Three equal cross pieces hold the two side plates of a robot's upper arm parallel, with their inner faces 122 mm apart. At each end a plate, 4 mm thick, offers two 3.4 mm holes, 24 mm apart, for M3 screws from outside. Together the three must keep the plates from shifting against each other when the arm is swung sideways with up to 6 N m. Every gram counts, because the shoulder's motor lifts them. The robot is built once, so three are needed a year.

What keeps two plates square is a tie that is wide where it meets them, so each end has two screws 24 mm apart on a 34 mm width. I mill the tie from 6 mm aluminium 6061-T6, and all three to the same 122 mm, as any difference would twist the arm.

Two windows of 44 x 22 mm take out nearly half the metal. They leave 6 mm bars along the edges and one across the middle, like a short ladder. A third of the load, 2 N m at each end, puts 2,000 / 28 = 71 N in each edge bar, or 2 MPa on its 36 mm². The bars' own bending beside a window adds 16 N x 22 mm / 36 mm³ = 10 MPa.

The last 14 mm at each end stays solid for the M3 threads, which are 10 mm deep with a little more for the core hole. In 6 mm of thickness a larger thread would leave thin walls.

The model, in build123d:

```python
"""Upper tie."""

from build123d import *

PITCH = {3: 0.5, 4: 0.7, 5: 0.8, 6: 1.0}
GAP = 1  # between a gear and the plate beside it
CHEEK_Y = 74
WHEEL_T = 8
PLATE_T = 4
UPPER_Y = CHEEK_Y - WHEEL_T - GAP  # outer faces
UPPER_IN = UPPER_Y - PLATE_T
TIE_T = 6
TIE_W = 34
TIE_SCREWS = 24
TIE_BAR = 6
TIE_END = 14
TIE_THREAD = 10
DOWN = (Align.CENTER, Align.CENTER, Align.MAX)


def tapped(d, depth):
    """A blind thread down from each current place, and its core hole."""
    Cylinder(d / 2, depth, align=DOWN, mode=Mode.SUBTRACT)
    Cylinder((d - PITCH[d]) / 2, depth + 3 * PITCH[d], align=DOWN, mode=Mode.SUBTRACT)


def tie_windows(half):
    """Middles, length and width of a tie's two windows."""
    length = half - TIE_END - TIE_BAR / 2
    return [(s * (length + TIE_BAR) / 2, 0) for s in (-1, 1)], length, TIE_W - 2 * TIE_BAR


half = UPPER_IN

places, length, width = tie_windows(half)
with BuildPart() as part:
    with BuildSketch():
        Rectangle(2 * half, TIE_W)
        with Locations(*places):
            RectangleRounded(length, width, 4, mode=Mode.SUBTRACT)
    extrude(amount=TIE_T)
    with Locations(*[Plane((s * half, y * TIE_SCREWS / 2, TIE_T / 2), z_dir=(s, 0, 0)) for s in (-1, 1) for y in (-1, 1)]):
        tapped(3, TIE_THREAD)

result = part.part
```
